Six small hinge pieces per target drone, 720 a year, carry the moving rear part of the tail fins. Each is fixed in the wooden part of the fin ahead of the hinge and holds a steel shaft that turns in it.

With the hinge axis as datum: the shaft is 8 mm in diameter and turns ±20°. The fixed wood lies from 10 to 65 mm ahead and is at least 17 mm thick. The moving surface has a round nose of 7.75 mm radius about the axis, with a slot 4.4 mm wide for this piece; nothing may stick out of that nose except forward.

Each hinge takes 150 N across the fin. It will see dust and rain, and nobody will oil it.

The piece is a bearing and its bracket in one, so the material must run dry on steel: phosphor bronze. It is flat, so it is laser-cut from 4 mm sheet, which leaves 0.2 mm on each side in the slot, and only the eye is reamed.

The eye is 8.1 mm, 0.1 mm over the shaft. 150 N on 8 x 4 mm is about 5 MPa, low for bronze. Its outside radius is 7.5 mm, which stays 0.25 mm inside the surface's nose and leaves 3.4 mm of metal round the bore.

A straight tang, 8 mm high, runs forward to 46 mm from the axis, so 36 mm of it is bonded in the wood. Between wood and axis it is a 10 mm cantilever: 1.5 N·m on a 4 x 8 mm section gives 35 MPa.

CAD program (build123d, mm):

```python
"""Knuckle."""

import math
from collections import namedtuple
from build123d import *

def tan(degrees):
    return math.tan(math.radians(degrees))


PITCH = {3: 0.5, 4: 0.7, 5: 0.8, 6: 1, 8: 1.25}
LEAD_IN = 0.4
EYE_SINK = 2  # at the mouth of a sunk bore; this part has none
SHAFT_D = 8
KNUCKLE_T = 4
FORE, AFT, UP, DOWN, OUT, IN = (Vector(v) for v in ((-1, 0, 0), (1, 0, 0), (0, 0, 1), (0, 0, -1), (0, 1, 0), (0, -1, 0)))


def sheet(thickness):
    return Plane.XY.offset(-thickness / 2)


Bore = namedtuple("Bore", "at along d depth kind", defaults=["through"])  # kind: through, blind, tap, tap through, ream, ream through, sunk through


def drill(bores):
    """Cuts the bores from the part being built; a blind one ends in the drill's point."""
    for b in bores:
        plane = Plane(b.at, z_dir=b.along)
        add(Solid.make_cylinder(b.d / 2, b.depth + 1, plane.offset(-1)), mode=Mode.SUBTRACT)
        if mouth(b):
            add(Solid.make_cone(b.d / 2 + mouth(b), b.d / 2, mouth(b), plane), mode=Mode.SUBTRACT)
        if "through" not in b.kind:
            core, more = pilot(b)
            if more:
                add(Solid.make_cylinder(core / 2, more, plane.offset(b.depth)), mode=Mode.SUBTRACT)
            add(Solid.make_cone(core / 2, 0, core / 2 / tan(59), plane.offset(b.depth + more)), mode=Mode.SUBTRACT)


def mouth(bore):
    return LEAD_IN if "ream" in bore.kind else EYE_SINK if "sunk" in bore.kind else 0


def pilot(bore):
    """The drill for a bore, and how much deeper it goes."""
    if "tap" in bore.kind:
        return round(bore.d - PITCH[bore.d], 2), 3 * PITCH[bore.d]
    return (math.floor((bore.d - 0.15) * 4) / 4, 1 if "through" in bore.kind else 0.5) if "ream" in bore.kind else (bore.d, 0)


START = (Align.MIN, Align.CENTER)
TANG = (-46, 8)  # where a knuckle's tang ends, and its height
KNUCKLE_BORES = [Bore(Vector(0, 0, KNUCKLE_T / 2), DOWN, SHAFT_D + 0.1, KNUCKLE_T, "ream through")]

with BuildPart() as knuckle:
    with BuildSketch(sheet(KNUCKLE_T)):
        Circle(7.5)
        with Locations((TANG[0], 0)):
            Rectangle(-TANG[0], TANG[1], align=START)
    extrude(amount=KNUCKLE_T)
    drill(KNUCKLE_BORES)

result = knuckle.part
```
